A slit between two covers on a wafer handling unit lets belt dust out towards the wafer. Please close it.

Both covers lie on a flat base plate. Measured from the plate's rear end, the tower's frame ends at x 61.5 on the centre line, tapering back to x 57.5 at its corners, and the deck begins at x 65. Two openings in the plate run beneath the slit: the belt's window, y -20 to 20, and a cable channel, y -41 to -28. Cables rise through the deck from x 72 on, and must stay free. A window in the tower's frame ends at x 51.

Frame and deck must still sit hard on the plate. You may ask for a recess in it, up to 0.5 mm deep. There is no load beyond the part's own weight. We need 400 a year for clean-room use.

Two openings have to be roofed without lifting either neighbour, so the part must be thin and lie below the plate's surface. I laser-cut it from 0.3 mm 304 shim and passivate it. A recess 0.4 mm deep leaves 0.1 mm over it, and frame and deck still seat on the plate.

It runs from x 55 to 71: 6.5 mm under the frame at the centre and 6 mm under the deck, yet 1 mm short of the cable opening. At the channel's outer edge, where the frame tapers, more than 4 mm of overlap remains.

The 90 mm length reaches 4 mm past the channel. It is symmetrical about the centre line, so it cannot be laid in the wrong way round. The corners are R4 to suit a milled recess with 0.3 mm of play. Frame and deck trap it, and it needs no holes.

CAD program (build123d, mm):

```python
"""Dust shim."""

from build123d import *

SHIM = (55, 71, -45, 45)
SHIM_R = 4
SHIM_T = 0.3


def patch(x0, x1, y0, y1, r=0, mode=Mode.ADD):
    """Adds a rectangle between those limits to the sketch."""
    with Locations(((x0 + x1) / 2, (y0 + y1) / 2)):
        RectangleRounded(x1 - x0, y1 - y0, r, mode=mode) if r else Rectangle(x1 - x0, y1 - y0, mode=mode)


def shim_outline(gap=0):
    x0, x1, y0, y1 = SHIM
    return x0 - gap, x1 + gap, y0 - gap, y1 + gap, SHIM_R + gap


with BuildPart() as p:
    with BuildSketch():
        patch(*shim_outline())
    extrude(amount=SHIM_T)

result = p.part
```
